Throwaway body of an anti-drip valve below an adhesive mixer. Datum: poppet axis y, from the nozzle holder's lower end; x positive away from the mixer.

- Holder: 5 mm bore, widening to 7 at its top, y = 12. An 8 mm bore surrounds the valve up to y = 15.5, with a 5.2 wide cradle beside it toward -x, bottom at y = 12.
- Fork: 5.2 wide, y = 29.5 to 33.9, open toward -x.
- Mixer: tip at x = -9.49, y = 16.50, leaning 26.3 degrees toward -x. Tube 1.6 at the tip, 4.8 from 11.3 up. Height may vary by 1. It is lowered in at 30 degrees to y, 3.7 off its own axis. O-ring 4.5 x 1.5.
- Poppet: 1.2 stem, 2.6 head closing upward with 24 N and opening 1.85. Stem O-ring 1.2 x 1; guide tube 3 outside, 17.6 long. The coupling on the stem comes down to y = 35.2.
- 40 bar, which pushes the mixer out with 72 N.
- 200 a year, plus replacements.

Two inclined bores that meet, with an undercut groove, would need a costly mould, so the body is printed in clear resin. Cured adhesive then shows.

The 4.8 mm nose drops into the holder, and a 7.5 mm barrel stands on its rim. A 5 mm square neck in the fork stops rotation; the barrel's shoulder under it takes the poppet's pull.

The seat is the edge of a 2.1 mm bore at y = 6.5, above a 3.4 mm nozzle. The stem's O-ring starts at y = 15.8, close above the 1.6 mm side passage, so little adhesive stands still there. Round the mixer's tip about 0.05 ml does, and is thrown away with valve and mixer.

The mixer's socket seals on the plain tube, 13.3 mm above its tip, so height is free by 1 mm. Its mouth flares to 7.6. Round the groove the wall is 1.2 mm, and 40 bar gives about 14 MPa there; creep must be tested. Above the groove, a 5.3 mm bore would let the tube slant in freely, but would leave a gap of 0.25 mm round it, and at 40 bar a 1.5 mm cord may bridge only about 0.1, even at 90 Shore. So that bore is reamed to 4.9 mm, which keeps the gap within 0.1 even where the tube lies against one side, and the O-ring is of 90 Shore; the thin tube easily bends the 0.18 mm that its slanting way in then asks.

The 5 mm branch rests in the cradle, in line with the thrust, and a 3 mm web stiffens it.

The model, in CadQuery:

```python
"""Valve body, drawn upright: z here is the poppet axis, called y above; x and the origin are the same.

The barrel stands on the holder and under the fork; the branch lies in the cradle, in line with the mixer's thrust."""

import math

import cadquery as cq

LEAD_IN, BREAK = 0.5, 0.3  # chamfers
SLIDE_PLAY = 0.1
MOULDED_PLAY = 0.2
GLAND_DEPTH = 1.2
GROOVE_W = 2.1
FINE_DEPTH = 0.8
FINE_W = 1.4
MIXER_D = 4.8
MIXER_CONE_Z = 32
MIXER_TIP_Z = 20.7
MIXER_TIP_D = 1.6
SLIDE_ANGLE = 3.7
VALVE_AT, VALVE_ANGLE = (1.2, 1.7), SLIDE_ANGLE - 30
TOE_Y = (8.5, 15.5)
HOLDER_SPIGOT_L = 3.5
HOLDER_BORE = 5
HOLDER_TOP = TOE_Y[0] + HOLDER_SPIGOT_L
FORK_W = 5.2
FORK_Y = (29.5, 33.9)
POPPET_D = 1.2
SEAT_Y = 6.5
SEAT_BORE = 2.1
NOZZLE_BORE = 3.4
NOZZLE_Y = -0.5
NOZZLE_D = 4.6
VALVE_D, VALVE_NECK, VALVE_TOP = 7.5, FORK_W - MOULDED_PLAY, 34.8
BRANCH_Y, BRANCH_BORE, WEB_TOP, GUSSET_T = HOLDER_TOP + VALVE_NECK / 2, 1.6, 23, 3
STEM_RING_Y = 15.8
GUIDE_D = 3
GUIDE_Y = STEM_RING_Y + FINE_W
CUP_D = 9.6
CUP_TOP = 16.3
CUP_RING_Z = 13.3
CUP_ROOM = 1
CUP_LANDS = (5.1, 4.9)  # bores below and above the O-ring; the upper is reamed, and backs a ring of 90 Shore
CUP_MOUTH = 7.6
SIDES = (-1, 1)  # lower and upper edge of the O-ring groove

tilt = math.radians(VALVE_ANGLE)
VALVE = cq.Plane(origin=(0, 0, 0), xDir=(math.cos(tilt), 0, -math.sin(tilt)), normal=(0, -1, 0))
MIXER_TIP = cq.Plane(  # on the valve body; its y is the mixer's axis
    origin=VALVE.toWorldCoords((-VALVE_AT[0], MIXER_TIP_Z - VALVE_AT[1])),
    xDir=VALVE.xDir,
    normal=VALVE.zDir,
)


def turned(plane, *corners):
    """A piece turned about the plane's y, through the corners (diameter, height)."""
    points = [(diameter / 2, height) for diameter, height in corners]
    return cq.Workplane(plane).polyline(points).close().revolve(360, (0, 0, 0), (0, 1, 0))


def along(height):
    """The distance from the mixer's tip, along its axis, to a height on the valve body."""
    return (height - MIXER_TIP.origin.z) / MIXER_TIP.yDir.z


nose, cap, cone = HOLDER_BORE - MOULDED_PLAY, FORK_Y[1] + MOULDED_PLAY, MIXER_CONE_Z - MIXER_TIP_Z
knee, web = (MIXER_TIP.toWorldCoords((0, along(height))).x for height in (BRANCH_Y, WEB_TOP))
groove, (low, high) = MIXER_D + 2 * GLAND_DEPTH, (CUP_RING_Z + side * GROOVE_W / 2 for side in SIDES)

barrel = turned(
    "XZ",
    (0, NOZZLE_Y),
    (NOZZLE_D, NOZZLE_Y),
    (nose, SEAT_Y),
    (nose, HOLDER_TOP),
    (VALVE_D, HOLDER_TOP),
    (VALVE_D, FORK_Y[0]),
    (0, FORK_Y[0]),
)
# a square neck keys it in the fork
neck = cq.Workplane("XY", origin=(0, 0, FORK_Y[0])).rect(VALVE_NECK, VALVE_NECK).extrude(cap - FORK_Y[0])
head = cq.Workplane("XY", origin=(0, 0, cap)).circle(VALVE_D / 2).extrude(VALVE_TOP - cap)
branch = cq.Workplane("YZ", origin=(0, 0, BRANCH_Y)).circle(VALVE_NECK / 2).extrude(knee - VALVE_NECK / 2)
gusset = (
    cq.Workplane("XZ")
    .polyline([(0, BRANCH_Y), (0, WEB_TOP), (web, WEB_TOP), (knee, BRANCH_Y)])
    .close()
    .extrude(GUSSET_T / 2, both=True)
)
cup = turned(
    MIXER_TIP,
    (0, along(BRANCH_Y)),
    (VALVE_NECK - LEAD_IN, along(BRANCH_Y)),
    (CUP_D, cone),
    (CUP_D, CUP_TOP - BREAK),
    (CUP_D - 2 * BREAK, CUP_TOP),
    (0, CUP_TOP),
)
cup_bore = turned(
    MIXER_TIP,
    (0, along(BRANCH_Y) - LEAD_IN),
    (MIXER_TIP_D - MOULDED_PLAY, along(BRANCH_Y) - LEAD_IN),
    (MIXER_TIP_D, -CUP_ROOM),
    (CUP_LANDS[0], cone - CUP_ROOM),
    (CUP_LANDS[0], low),
    (groove, low),
    (groove, high),
    (CUP_LANDS[1], high),
    (CUP_LANDS[1], high + LEAD_IN),
    (CUP_MOUTH, CUP_TOP),
    (0, CUP_TOP),
)

body = barrel.union(neck).union(head).union(branch).union(gusset).union(cup).cut(cup_bore)
body = body.copyWorkplane(cq.Workplane("YZ", origin=(0, 0, BRANCH_Y))).hole(BRANCH_BORE, -knee)

top = cq.Workplane("XY", origin=(0, 0, VALVE_TOP))
body = body.copyWorkplane(top).hole(GUIDE_D + SLIDE_PLAY, VALVE_TOP - GUIDE_Y)
body = body.copyWorkplane(top).hole(POPPET_D + 2 * FINE_DEPTH, VALVE_TOP - STEM_RING_Y)

nozzle = cq.Workplane("YX", origin=(0, 0, NOZZLE_Y))
body = body.copyWorkplane(nozzle).hole(NOZZLE_BORE, SEAT_Y - NOZZLE_Y)
body = body.copyWorkplane(nozzle).hole(SEAT_BORE, STEM_RING_Y - NOZZLE_Y)

result = body
```
